A 400 W servo motor needs its rotor shaft, 20,000 a year. Positions run rearward from the mounting face.

- Output: 14 h6 to -30, key 5 x 5 x 16 centred at -20, M5 thread 8 deep.
- Front bearing 6202, bore 15, from 0 to 11, fixed both ways on the shaft.
- Rotor core, glued on: bore 18, from 19.5 to 50.5, with an inward tab 2.9 wide and 0.8 high. Before and behind it, a pressed ring 2.5 thick, bore 17.9.
- Brake hub: bore 14, from 83 to 91.8, key 3 x 3 x 8 centred at 87.2.
- Rear bearing 6001, bore 12, from 92 to 100.
- Encoder hub: bore 6, 4.7 high, on a shim 0.1 to 1.2 thick that starts at 103.4, held by a central M3 screw.
- Loads: 245 N radial at -25, 68 N thrust rearward, 3.82 N m.

Every neighbour has to slide on from one end, so the diameters fall both ways from a 20 mm collar between 11 and 17. The collar stops the front bearing on one side and the first ring on the other. A circlip groove of 14.3 mm, ending at 0, holds the bearing's other face.

Bending peaks at the front bearing: 245 N × 30.5 mm = 7.5 N m, or 23 MPa. The circlip groove sees 21 MPa, some 65 with its notch, which C45 carries unhardened. The shaft is turned from bar, its keyways are milled, and its fits are ground between centres. A tapped hole with a sharp edge would give those centres no seat, so each opens with a 60° countersink, 6.5 mm across at the M5 and 4.5 mm at the M3. Either takes 1.3 mm of the thread outright, and trims its crests down to 2.0 mm at the M5 and 1.7 mm at the M3. The M5 is therefore tapped 10 deep, which leaves 8 mm of whole thread; the M3 keeps 7.9 mm.

The journals are 15.01 and 12.01 for a light press. The core seat is 17.95, which leaves 0.05 for glue and still grips the 17.9 rings. Its tab groove, 3.0 wide and 0.9 deep, runs out over a 16 mm neck, so the core enters from the rear. The encoder stub is 5.98 mm, with a thread 9.6 deep.

The part in build123d (millimetres):

```python
"""Shaft."""

from math import radians, tan
from build123d import *

LEAD_IN = 0.3
CORE_DRAFT = 2.5
FRONT_BEARING, REAR_BEARING = (15, 35, 11, 21.4), (12, 28, 8, 17.1)
Z_REAR_BEARING = 92
SHAFT_D, SHAFT_OUT = 14, 30
END_KEY, HUB_KEY = (5, 16, 3, -20), (3, 8, 1.8, 87.2)  # width, length, depth of the keyway, middle
KEY_FIT, KEY_END_PLAY, END_TAP = 0.02, 0.2, 10  # 8 of whole thread is left under the centre's seat
END_SEAT, STUB_SEAT = 6.5, 4.5  # mouths of the 60 degree seats for the grinder's centres
JOURNAL_FIT = 0.01
SLIP_PLAY = 0.02
GLUE_PLAY = 0.05
Z_JOURNAL = -3.5
CLIP_D = 14.3
CLIP_SLOT = 1.1
COLLAR_D, CORE_BORE, NECK_D, HUB_BORE, STUB_D, STUB_TAP = 20, 18, 16, 14, 6, 9.6
CORE_SEAT_D = CORE_BORE - GLUE_PLAY
SHEETS = 62
SHEET_T = 0.5
Z_STACK = 19.5
STACK_L = SHEETS * SHEET_T
TAB_W, TAB_H, TAB_PLAY = 2.9, 0.8, 0.1  # each sheet's tab runs in a groove of the shaft
BALANCE_T = 2.5
Z_HUB = 83
Z_DISC_HUB = 104
DISC_HUB_H = 4.7
HUB_PROUD = 1.2
SHIM_T = 0.6
Z_STUB = Z_DISC_HUB - SHIM_T
Z_SHAFT_END = Z_DISC_HUB + DISC_HUB_H - HUB_PROUD


def lean(height, angle=CORE_DRAFT):
    return height * tan(radians(angle))


def outline(corners, plane=Plane.XY):
    """A sketch through corners (x, y) or (x, y, radius)."""
    with BuildSketch(plane) as sketch:
        Polygon(*[corner[:2] for corner in corners], align=None)
        for radius in {corner[2] for corner in corners if len(corner) > 2}:
            spots = [Vector(corner[:2]) for corner in corners if corner[2:] == (radius,)]
            fillet([v for v in sketch.vertices() if any((Vector(v) - spot).length < 1e-4 for spot in spots)], radius)
    return sketch.sketch


def profile(corners):
    """A half section through corners (radius, z), to revolve about z."""
    return outline(corners, Plane.XZ)


def ring(outside, bore, height, edge=0):
    with BuildPart() as part:
        with BuildSketch():
            Circle(outside / 2)
            Circle(bore / 2, mode=Mode.SUBTRACT)
        extrude(amount=height)
        if edge:
            chamfer(part.edges().filter_by(GeomType.CIRCLE), edge)
    return part.part


def tapped(size, pitch, depth, seat):
    """A blind tapped hole, going down from z = 0: a centre's 60 degree seat, the thread, then the drill's run-out and point."""
    core, end, seat_h = (size - pitch) / 2, depth + 2 * pitch, lean((seat - size) / 2, 60)
    with BuildPart() as hole:
        revolve(profile([(0, 0), (seat / 2, 0), (size / 2, -seat_h), (size / 2, -depth), (core, -depth), (core, -end), (0, -end - lean(core, 20))]), Axis.Z)
    return hole.part


Z_CORE_SEAT, Z_NECK = Z_STACK - BALANCE_T, Z_STACK + STACK_L + BALANCE_T + 1
SHAFT_FRONT = [(SHAFT_D, -SHAFT_OUT, Z_JOURNAL), (FRONT_BEARING[0] + JOURNAL_FIT, Z_JOURNAL, FRONT_BEARING[2]), (COLLAR_D, FRONT_BEARING[2], Z_CORE_SEAT)]
SHAFT_REAR = [(STUB_D - SLIP_PLAY, Z_SHAFT_END, Z_STUB), (REAR_BEARING[0] + JOURNAL_FIT, Z_STUB, Z_REAR_BEARING), (HUB_BORE - SLIP_PLAY, Z_REAR_BEARING, Z_HUB),
              (NECK_D, Z_HUB, Z_NECK), (CORE_SEAT_D, Z_NECK, Z_CORE_SEAT)]  # diameter, from, to
TAB_GROOVE_W = TAB_W + TAB_PLAY
KEYWAYS = [  # diameter, width, length, depth, middle
    *[(size, width - KEY_FIT, length + KEY_END_PLAY, depth, z) for size, (width, length, depth, z) in ((SHAFT_D, END_KEY), (HUB_BORE - SLIP_PLAY, HUB_KEY))],
    (CORE_SEAT_D, TAB_GROOVE_W, Z_NECK - Z_STACK + TAB_GROOVE_W, TAB_H + TAB_PLAY, (Z_STACK + Z_NECK) / 2)]


def stepped(steps, stock=lambda size: 0):
    """The profile of a shaft's steps from its end inward, each with a square shoulder and a lead-in."""
    points, below = [], 0
    for size, start, end in steps:
        radius, way, edge = size / 2 + stock(size), 1 if end > start else -1, min(LEAD_IN, (size - below) / 5)
        edge += stock(size) / 2
        points += [(radius - edge, start), (radius, start + way * edge), (radius, end)]
        below = size
    return points


with BuildPart() as shaft:
    revolve(profile([(0, -SHAFT_OUT), *stepped(SHAFT_FRONT), *stepped(SHAFT_REAR)[::-1], (0, Z_SHAFT_END)]), Axis.Z)
    with Locations((0, 0, -CLIP_SLOT)):  # circlip groove
        add(ring(COLLAR_D, CLIP_D, CLIP_SLOT), mode=Mode.SUBTRACT)
    for size, width, length, depth, z in KEYWAYS:
        with BuildSketch(Plane.ZX.offset(size / 2)):
            with Locations((z, 0)):
                SlotOverall(length, width)
        extrude(amount=-depth, mode=Mode.SUBTRACT)
    with Locations(Pos(0, 0, -SHAFT_OUT) * Rot(180, 0, 0)):
        add(tapped(5, 0.8, END_TAP, END_SEAT), mode=Mode.SUBTRACT)
    with Locations((0, 0, Z_SHAFT_END)):
        add(tapped(3, 0.5, STUB_TAP, STUB_SEAT), mode=Mode.SUBTRACT)

result = shaft.part
```
